Open tube ends on a drone need covering, 12,000 of them a year. All the tubes are 10 mm outside with a 1 mm wall. Half are landing skids, whose axis lies 10 mm above the floor, and the cap must not touch it. The others are camera rails that slide by hand through rubber bushes with a 10.6 mm mouth; there the cap marks the end of travel against the bush. It must go on and come off without tools, and it works outdoors.

One cap can serve both kinds of tube if its size suits the rails. At 12 mm across it is wider than the bush's 10.6 mm mouth, so the operator feels a stop, and on the skids it stays 4 mm off the floor.

EPDM stands up to weather and stretches over the tube. The bore is 9.4 mm, a squeeze of 0.6 mm on the diameter, and grips over 9.5 mm of length. That leaves a wall of 1.3 mm. The closed end is 1.5 mm thick to cover the tube's sawn edge. A 0.3 mm chamfer at the mouth helps it start, and the closed end is rounded by 0.8 mm.

It is pressed in a shut mould that parts at the rim, with a plain core for the bore. Friction is its only hold, so a hard pull on a rail takes the cap off. It marks the travel and is no safety stop.

The model, in CadQuery:

```python
"""End cap. The tube's end lies on z = 0, and the tube runs up."""

import cadquery as cq

SKID_D = 10
CAP_D, CAP_L, CAP_END = 12, 11, 1.5
CAP_SQUEEZE = 0.6
END_CHAMFER = 0.3

bore = cq.Workplane("XY").circle((SKID_D - CAP_SQUEEZE) / 2).extrude(CAP_L)

cap = (
    cq.Workplane("XY", origin=(0, 0, -CAP_END))
    .circle(CAP_D / 2)
    .extrude(CAP_L)
    .faces("<Z")
    .edges()
    .fillet(0.8)
    .cut(bore)
    .faces(">Z")
    .edges(cq.selectors.RadiusNthSelector(0))
    .chamfer(END_CHAMFER)
)

result = cap
```
